An angled electrical connector has to stand on the side of a round spindle housing, and a spacer is needed under it. The housing has a 49 mm diameter and a flat seat 21 mm from its axis, in a slot 24.2 mm long, with four M2.5 threads on a 19 mm square. The connector's flange is 24 mm square, with matching 2.8 mm holes and a 15 mm opening. Its body reaches rearward over the housing, only 3 mm above the flange's underside. Six leads and an earth terminal stand in the middle of the seat, within a 14.7 mm circle and up to 6.6 mm high. Both joints must keep out dust and water jets to IP55. 1,000 a year.

Set straight on the seat, the connector's body would lie 24 mm from the axis and foul the 24.5 mm radius of the housing. The earth terminal also needs 6.6 mm of height. A block 7 mm thick answers both, and lifts the body 6.5 mm clear.

It is milled from 6061-T6 and nickel-plated. The outline repeats the flange, 24 mm square with 2 mm corner radii, and fits the slot with 0.2 mm to spare. The 15 mm bore clears leads and terminal. Four 2.8 mm holes let the connector's own screws hold the block as well.

Each face has a groove for a 17 x 1.5 mm O-ring, 2 mm wide and 1.15 mm deep, which squeezes the ring by 0.35 mm. The groove leaves 0.75 mm of wall to the bore and 1.8 mm to the screw holes.

CAD program (FreeCAD, mm):

```python
"""Connector block."""

import FreeCAD as App
import Part
from FreeCAD import Vector

CORD = 1.5
GLAND_W = 2
BLOCK = 24
BLOCK_R = 2
BLOCK_H = 7
SCREW_SQUARE = 19
BLOCK_BORE = 15
BLOCK_SEAL = 17
BLOCK_GLAND = 1.15
BLOCK_HOLE = 2.8

block = Part.makeBox(BLOCK, BLOCK, BLOCK_H, Vector(-BLOCK / 2, -BLOCK / 2, 0))
corners = [e for e in block.Edges if e.BoundBox.ZLength > BLOCK_H / 2]
block = block.makeFillet(BLOCK_R, corners)

cuts = [Part.makeCylinder(BLOCK_BORE / 2, BLOCK_H)]
for x in (-SCREW_SQUARE / 2, SCREW_SQUARE / 2):
    for y in (-SCREW_SQUARE / 2, SCREW_SQUARE / 2):
        cuts.append(Part.makeCylinder(BLOCK_HOLE / 2, BLOCK_H, Vector(x, y, 0)))
for z in (0, BLOCK_H - BLOCK_GLAND):  # an O-ring groove in each face
    outer = Part.makeCylinder((BLOCK_SEAL + CORD + GLAND_W) / 2, BLOCK_GLAND, Vector(0, 0, z))
    inner = Part.makeCylinder((BLOCK_SEAL + CORD - GLAND_W) / 2, BLOCK_GLAND, Vector(0, 0, z))
    cuts.append(outer.cut(inner))

for tool in cuts:
    block = block.cut(tool)

result = block.removeSplitter()
Part.show(result)
```
